Design the fixed way for the long axis of a small teaching mill. The lead screw's axis is the datum, with heights above and below it.

- The carriage has a dovetail socket: 60 degree flanks, 30 mm wide at +4, 23.1 mm at -2, roof at +6. One flank is an adjustable strip. Its underside is at -3.
- An 8 mm screw runs along the axis. Its nut hangs from the carriage, 13 mm wide and down to -11.5.
- A plate closes each end, 200 mm apart, with four M4 screws at (±11.5, -12) and (±14, -27).
- Another bed joins at the rear, 25 mm from the axis, by slot clamps at -11: 5.8 mm neck, 10 mm heads, 5 mm deep.
- The bench is at -36. Users may screw the bed down from below with M4 slot hardware.

A pupil forcing the crank puts 1,060 N along the axis. Chips and dust, occasional oil. 500 a year.

The nut hangs below the carriage along the whole travel, so the dovetail has to be split. I make it two rails with an open channel between them, 14 mm wide and down to -12, which clears the nut by 0.5 mm at each side and below.

Everything is constant along the length, so it is one 6063-T6 extrusion, 200 mm long. The ways are milled afterwards, because extruded faces are not true enough, with 0.04 mm of play to the socket. Black anodising gives them a harder surface. Two grooves, 2 mm wide, hold oil on the top.

The body below is 50 mm wide and hollow, with 2.2 mm walls, down to 1.75 mm over the side slots. It has a slot in each side at -11 and one underneath for a board. The underside is at -33, so the bed hangs 3 mm clear of the bench between its end plates.

Four ports at the plate screws' positions are tapped M4, 10.5 mm deep. A forced crank pushes a plate off at the axis, above all four screws, so the plate tips about the bed's lower edge at -33. The upper two screws then take 1,060 x 33 x 21 / (2 x (21² + 6²)) = 770 N each, the lower two 220 N. The threads hold that: over 8 mm of screw, half the M4 cylinder is 50 mm², which takes 7,500 N at 150 MPa in shear.

CAD program (FreeCAD, mm):

```python
"""X bed. The screw's axis is x = y = 0, y is up and the length runs from z = 0 to -200.
The constants give heights from the bench, 36 below the screw, and the dovetail's depths from the carriage's top, 14 above it."""

import math
import FreeCAD as App
import Part
from FreeCAD import Vector

MODULE = 50
HALF = MODULE / 2
WALL = 2.2
SLOT_W, LIP = 6, 2
TEE_W, SLOT_D = 10.5, 5.5
PORT_BOSS, PORT_TAP = 8, 10.5
M4_CORE = 3.3
ROOF, WAY_WIDEST, WAY_FOOT = 8, 10, 16
WAY_HALF, WAY_ANGLE, WAY_PLAY = 15, 60, 0.04
WAY_LEAN = math.tan(math.radians(90 - WAY_ANGLE))
X_BED_L, X_BED_LOW, X_BED_HIGH = 200, 3, 32
X_AXIS_Z, CARRIAGE_TOP = 36, 50
CHANNEL_W, CHANNEL_FLOOR = 14, 24
OIL_GROOVE_AT, OIL_GROOVE_W, OIL_GROOVE_D = 10, 2, 0.8
X_PORTS = [(side * x, z - X_AXIS_Z) for x, z in ((11.5, 24), (14, 9)) for side in (-1, 1)]  # about the screw


def prism(points):
    """A closed outline, drawn along the bed's whole length."""
    corners = [Vector(x, y, -X_BED_L) for x, y in points]
    return Part.Face(Part.makePolygon(corners + corners[:1])).extrude(Vector(0, 0, X_BED_L))


def bar(width, height, x, y, radius=0):
    """A bar of the bed's length centred on (x, y), its long edges rounded if there is a radius."""
    shape = Part.makeBox(width, height, X_BED_L, Vector(x - width / 2, y - height / 2, -X_BED_L))
    if radius:
        shape = shape.makeFillet(radius, [e for e in shape.Edges if e.Length > X_BED_L - 1])
    return shape


def tee_slot():
    """A T-slot with its mouth at x = 0, cut toward -x."""
    half = [(1, SLOT_W / 2), (-LIP, SLOT_W / 2), (-LIP, TEE_W / 2), (-SLOT_D, TEE_W / 2)]
    return prism(half + [(x, -y) for x, y in half[::-1]])


def flank(depth):
    """Half the dovetail's width at that depth."""
    return WAY_HALF - (depth - WAY_WIDEST) * WAY_LEAN


def male_way(base):
    """The right half of the dovetail, from its base up to its top."""
    neck, half, bevel = flank(WAY_FOOT) - WAY_PLAY, WAY_HALF - WAY_PLAY, WAY_WIDEST - ROOF
    return [(neck, -base), (neck, -WAY_FOOT), (half, -WAY_WIDEST), (half - bevel, -ROOF - WAY_PLAY)]


def x_bed():
    """The long slide, about its screw."""
    low, high, slot, floor, face = (z - X_AXIS_Z for z in (X_BED_LOW, X_BED_HIGH, HALF, CHANNEL_FLOOR, CARRIAGE_TOP))
    rail = [(x, y + face) for x, y in male_way(face - high + 1)]

    void = bar(MODULE - 2 * WALL, floor - low - 2 * WALL, 0, (low + floor) / 2)
    slot_boss_w = 2 * (HALF - abs(X_PORTS[0][0])) + PORT_BOSS
    bosses = [bar(slot_boss_w, TEE_W + 2 * WALL, x, slot, PORT_BOSS / 2) for x in (-HALF, HALF)]
    bosses.append(bar(TEE_W + 2 * WALL, 2 * (SLOT_D + WALL), 0, low))
    for x, y in X_PORTS[2:]:
        bosses.append(bar(PORT_BOSS, 2 * (y - low) + PORT_BOSS, x, low, PORT_BOSS / 2 - 0.5))
    void = void.cut(bosses)

    bed = bar(MODULE, high - low, 0, (low + high) / 2, 1)
    bed = bed.fuse(prism(rail + [(-x, y) for x, y in rail[::-1]])).removeSplitter()
    bed = bed.cut(bar(CHANNEL_W, HALF, 0, floor + HALF / 2, 1))
    for x in (-OIL_GROOVE_AT, OIL_GROOVE_AT):
        bed = bed.cut(bar(OIL_GROOVE_W, 2 * OIL_GROOVE_D, x, face - ROOF))
    for x, y, angle in ((HALF, slot, 0), (-HALF, slot, 180), (0, low, -90)):
        bed = bed.cut(tee_slot().rotated(Vector(0, 0, 0), Vector(0, 0, 1), angle).translated(Vector(x, y, 0)))
    bed = bed.cut(void)
    return bed.cut([Part.makeCylinder(M4_CORE / 2, X_BED_L, Vector(x, y, -X_BED_L)) for x, y in X_PORTS])


part = x_bed()
for z in (-PORT_TAP, -X_BED_L):
    part = part.cut([Part.makeCylinder(2, PORT_TAP, Vector(x, y, z)) for x, y in X_PORTS])  # M4

result = part
Part.show(result)
```
